A plastic disc, 500 mm across, 3 thick and 0.56 kg, covers the outside of each wheel on a ground robot and keeps out grass and wire. Four of these parts carry it from the wheel's own studs. The studs are M10 × 1.25 on a 110 mm circle, and each stands 12 mm out of its wheel nut, whose flats are 15 mm. The disc's inner face lies 143 mm beyond the nut's outer face. An M6 × 12 screw goes through the disc into each part. Wheels come off in the field, so a spanner must fit. Mud, water and brushing scrub are normal. At sixteen a robot, 1,920 are needed a year.

The distance from nut to disc fixes the length at 143 mm. Hexagon bar suits it, since the spanner's flats come with the stock; the part only has to be sawn, drilled and tapped at both ends.

I use 17 mm across flats, which leaves 3.5 mm of wall round the M10 thread. In 6061-T6 a post weighs about 0.1 kg; in steel it would be nearly three times that, or about 3 kg more on a robot.

The wheel end is tapped M10 × 1.25, 15 mm deep. The stud enters 12 mm, so the post's face seats on the nut before the stud reaches the end of the thread, and it locks the nut as well. The disc end is tapped M6, also 15 mm deep, and takes the 9 mm of screw that passes the disc. Bare 6061 stands up to mud and water.

The model, in OpenSCAD:

```openscad
// Disc post. Screws onto a wheel stud and locks its nut; the far end is tapped M6.

$fn = 96;
eps = 0.01;

STUD_D = 10;
STUD_PITCH = 1.25;
DISC_Z = 132;
DISC_M = 6;
DISC_PITCH = 1;  // ISO 261 pitch
// the outer disc's posts on the wheel studs
POST_FLATS = 17;
POST_TAP = 15;
RIM_OFFSET = 25;
RIM_PLATE = 4;
FLANGED_H = 10;  // height of the stud's flanged nut

POST_FOOT = RIM_PLATE - RIM_OFFSET + FLANGED_H;
DISC_POST_L = DISC_Z - POST_FOOT;

module hexagon(flats, low, high) {
    translate([0, 0, low])
        cylinder(r = flats / 2 / cos(30), h = high - low, $fn = 6);
}

// Down from z = 0: the thread, and the tap drill's hole four pitches deeper, with its point.
module blind_thread(d, pitch, depth) {
    core = (d - pitch) / 2;
    floor_z = -depth - 4 * pitch;
    rotate_extrude()
        polygon([
            [0, eps],
            [d / 2, eps],
            [d / 2, -depth],
            [core, -depth],
            [core, floor_z],
            [0, floor_z - core / tan(59)]
        ]);
}

difference() {
    hexagon(POST_FLATS, 0, DISC_POST_L);
    rotate([180, 0, 0])
        blind_thread(STUD_D, STUD_PITCH, POST_TAP);
    translate([0, 0, DISC_POST_L])
        blind_thread(DISC_M, DISC_PITCH, POST_TAP);
}
```
